We need a plate between the tool half of a robot's changer and the tool's neck. It is also what the tool rests on in its rack. A station has six tools, so 3000 a year.

All positions are from the tool's axis. Above sits the changer half: 114 mm across, with a 56 mm bore, and four M5 screws that come down on a 69 mm circle at 45° and reach 7.5 mm below it. Its round side has three flats, 50 mm from the axis, at 0, 180 and 240° from the outward direction, anticlockwise from above. Below is the neck, with four M5 threads on a 36 mm circle at 0 and 90°; those screw heads may stand up inside the bore.

The rack has a fork with a 76 mm slot. Two 6 mm pins stand up from it at 62 mm radius, 128° either side of the outward direction. An 8 mm inductive sensor looks up from 68 mm outward.

Tool and workpiece weigh up to 4.8 kg, with their centre 150 mm below. Dust and splashes.

The outline follows from what the plate must cover. A 112 mm disc stays 1 mm inside the changer half's round side, stands out 6 mm under its flats, and rests on an 18 mm wide ring beside the fork's slot. Two rounded ears, 14 mm wide, carry the pin holes and leave 3.9 mm of wall round them. A 30 mm wide tail runs out to 78 mm, so the sensor has metal over its whole face.

That shape is milled from 6061 plate and anodised black.

The plate is 8 mm thick, and the changer's M5 screws reach 7.5 mm into it, which gives them 1.5 diameters of thread. Held level, the tool's moment is 4.8 x 9.81 x 0.15 = 7 N m, or about 200 N on a neck screw across the 36 mm circle, which is light for M5.

The pin holes are 6.2 mm. That 0.2 mm of play lets the robot set a tool down slightly off position.

The model, in FreeCAD:

```python
"""Interface plate."""

import math
import FreeCAD as App
import Part
from FreeCAD import Vector

CLEARANCE = {2: 2.4, 2.5: 2.9, 3: 3.4, 4: 4.5, 5: 5.5, 6: 6.6, 8: 9}
MASTER_R = 57
MASTER_CIRCLE = 34.5
INTERFACE = 8
INTERFACE_TAIL = (78, 30)
NECK_CIRCLE = 18
NEST_PIN_CIRCLE = 62
NEST_PIN_TURN = 128


def polar(radius, angle):
    a = math.radians(angle)
    return Vector(radius * math.cos(a), radius * math.sin(a), 0)


def circle_of(count, radius, start=0):
    return [polar(radius, start + 360 * k / count) for k in range(count)]


def drill(part, *patterns):
    """Cuts hole patterns through the part."""
    holes = [Part.makeCylinder(d / 2, INTERFACE + 2, place - Vector(0, 0, 1))
             for places, d in patterns for place in places]
    return part.cut(holes)


def nest_pins():
    return [polar(NEST_PIN_CIRCLE, side * NEST_PIN_TURN) for side in (1, -1)]


INTERFACE_HOLES = [(circle_of(4, NECK_CIRCLE), CLEARANCE[5]),
                   (circle_of(4, MASTER_CIRCLE, 45), 5),  # tapped
                   (nest_pins(), 6.2)]


def nest_pin_lug(turn):
    """A lug with a round end about a nest pin."""
    r = 7
    inner = NEST_PIN_CIRCLE - 10
    a = Vector(inner, -r, 0)
    b = Vector(NEST_PIN_CIRCLE, -r, 0)
    tip = Vector(NEST_PIN_CIRCLE + r, 0, 0)
    c = Vector(NEST_PIN_CIRCLE, r, 0)
    d = Vector(inner, r, 0)
    wire = Part.Wire([
        Part.LineSegment(a, b).toShape(),
        Part.Arc(b, tip, c).toShape(),
        Part.LineSegment(c, d).toShape(),
        Part.LineSegment(d, a).toShape(),
    ])
    lug = Part.Face(wire).extrude(Vector(0, 0, INTERFACE))
    return lug.rotated(Vector(0, 0, 0), Vector(0, 0, 1), turn)


def upright_edges(shape):
    return [e for e in shape.Edges if abs(e.CenterOfMass.z - INTERFACE / 2) < 0.01]


def interface_body():
    length, width = INTERFACE_TAIL
    disc = Part.makeCylinder(MASTER_R - 1, INTERFACE)
    tail = Part.makeBox(length, width, INTERFACE, Vector(0, -width / 2, 0))
    tail = tail.makeFillet(8, [e for e in upright_edges(tail) if e.CenterOfMass.x > length - 0.01])
    lugs = [nest_pin_lug(side * NEST_PIN_TURN) for side in (1, -1)]
    body = disc.multiFuse([tail] + lugs).removeSplitter()
    # the inner corners where the tail and the lugs leave the disc
    corners = [e for e in upright_edges(body)
               if abs(math.hypot(e.CenterOfMass.x, e.CenterOfMass.y) - MASTER_R + 1) < 0.01]
    return body.makeFillet(6, corners)


result = drill(interface_body(), *INTERFACE_HOLES)
Part.show(result)
```
